- Carries the hinged dust flap of a cable socket on a motor, and holds the flap open while a plug is fitted.
- Datum: the flat seat and the socket's axis. The socket's hexagon is 18 mm across flats.
- Seat: two M3 threads, 3.6 mm each side of centre, 20 mm above the socket axis.
- Hinge axis: 25 mm above the socket axis and 16.8 mm off the seat. Pin 3 x 24 mm, fixed in this part.
- Flap: 3.6 mm thick, 24 mm wide, 38 mm from pin to tip; its knuckle is 14.6 mm wide. An O-ring of 1 mm cord on each side of the knuckle must brake it.
- The open flap leans 23° past upright, toward the seat.
- A careless hand pushes the open flap's tip with 50 N.
- Oil mist, 95 °C. 3,000 a year.

Two ears, a base and a stop make one small moulding; PA6 with 30% glass is stiff enough and stands oil and heat.

The 2.5 mm base starts 16 mm above the socket axis, clear of the hexagon. The ears are about 4 mm thick and stand 16.2 mm apart at the pin. That leaves 0.8 mm beside the knuckle, which squeezes each 1 mm O-ring by nearly a fifth and brakes the flap.

Both ears are reamed in line to 2.95 mm, so the 3 mm pin grips.

Behind the hinge a 2.6 mm wall rises 12 to 13 mm, its top sloped at 23° to lie flat under the open flap. A 50 N push at the tip acts on a lever of 38 mm against about 7 mm, so the wall takes some 270 N and the pin about 220 N. Each ear is pulled along its length, at about 4 MPa beside the hole.

The part in build123d (millimetres):

```python
"""Flap bracket."""

import functools
import math
from collections import namedtuple
from build123d import *

SUB = Mode.SUBTRACT
CLEAR = {3: 3.4, 4: 4.5, 5: 5.5, 6: 6.6, 8: 9}
SOCKET_H = 13
FLAP_W = 24
FLAP_T = 3.6
FLAP_LEAN = 23
PAD_FLOOR = 2
HINGE_Y, HINGE_Z, HINGE_R, PIN_D = 25, SOCKET_H + PAD_FLOOR + FLAP_T / 2, 3.5, 3
BRACKET_SCREWS = [(-3.6, 20), (3.6, 20)]


def cos(angle):
    return math.cos(math.radians(angle))


def tan(angle):
    return math.tan(math.radians(angle))


def corners(x, y):
    return [(x, y), (-x, y), (-x, -y), (x, -y)]


Bore = namedtuple("Bore", "at along d depth tap tap_depth countersink reamed", defaults=(0, 0, 0, False))


def reamed(at, along, d, depth):
    return Bore(at, along, d, depth, reamed=True)


def outline(points, plane=Plane.XY):
    """A sketch through (x, y) or (x, y, corner radius)."""
    turn = sum(a[0] * b[1] - a[1] * b[0] for a, b in zip(points, points[1:] + points[:1]))
    with BuildSketch(plane) as sketch:
        Polygon(*[p[:2] for p in points[::1 if turn > 0 else -1]], align=None)
        for x, y, r in (p for p in points if len(p) > 2):
            fillet(sketch.vertices().sort_by_distance((x, y, 0))[0], r)
    return sketch.sketch


def half_section(points):
    """The sketch of a round piece: (radius, z) or (radius, z, corner radius)."""
    return outline(points, Plane.XZ)


def slab(w, h, r, x=0, y=0):
    return outline([(x + a, y + b, r) for a, b in corners(w / 2, h / 2)])


def prism(sketch, z0, z1, draft=0, mode=Mode.ADD):
    """Extrudes a sketch from z0 to z1; it narrows on the way by the draft."""
    faces = [f if f.normal_at().Z * (z1 - z0) > 0 else -f for f in sketch.moved(Pos(0, 0, z0)).faces()]
    return extrude(faces, amount=abs(z1 - z0), taper=draft, mode=mode)


def drill(bores):
    """Cuts drilled, tapped and countersunk holes into the piece that is being built."""
    for b in bores:
        r, mouth = b.d / 2, (b.tap or b.d) / 2
        wall = [(r, b.tap_depth), (mouth, b.tap_depth)] if b.tap else []
        top = [(mouth, b.countersink / 2 - mouth), (b.countersink / 2, 0), (b.countersink / 2, -0.5)] if b.countersink else [(mouth, -0.5)]
        plane = Plane(b.at, z_dir=b.along)
        section = half_section([(0, -0.5), (0, b.depth + r / tan(59)), (r, b.depth), *wall, *top])
        revolve(section.moved(Location(plane)), Axis(b.at, b.along), mode=SUB)


EAR_T, BRACKET_T = 4, 2.5
BRACKET_PIN = [reamed((FLAP_W / 2, HINGE_Y, HINGE_Z), (-1, 0, 0), PIN_D - 0.05, FLAP_W + 1)]


@functools.cache
def bracket_moulding():
    """Two ears, and a wall on which the open flap leans."""
    low, high = HINGE_Y - 9, HINGE_Y + 6.5
    rest = lambda y: HINGE_Z - (y - HINGE_Y) * tan(FLAP_LEAN) - FLAP_T / 2 / cos(FLAP_LEAN)
    with BuildPart() as p:
        prism(slab(FLAP_W + 0.4, high - low, 1, 0, (low + high) / 2), 0, BRACKET_T)
        prism(slab(FLAP_W - 2, 2.6, 0.6, 0, high - 1.3), BRACKET_T, HINGE_Z, 0.6)
        y = HINGE_Y + 3.7
        extrude(outline([(y, rest(y)), (high + 1, rest(high + 1)), (high + 1, HINGE_Z), (y, HINGE_Z)], Plane.YZ), amount=FLAP_W / 2, both=True, mode=SUB)
        for side in (1, -1):
            prism(slab(EAR_T + 0.1, 10, 0.8, side * (FLAP_W - EAR_T + 0.1) / 2, HINGE_Y - 0.5), BRACKET_T, HINGE_Z + HINGE_R, 0.5)
        with Locations(BRACKET_SCREWS):
            Hole(CLEAR[3] / 2)
    return p.part


with BuildPart() as p:
    add(bracket_moulding())
    drill(BRACKET_PIN)

result = p.part
```
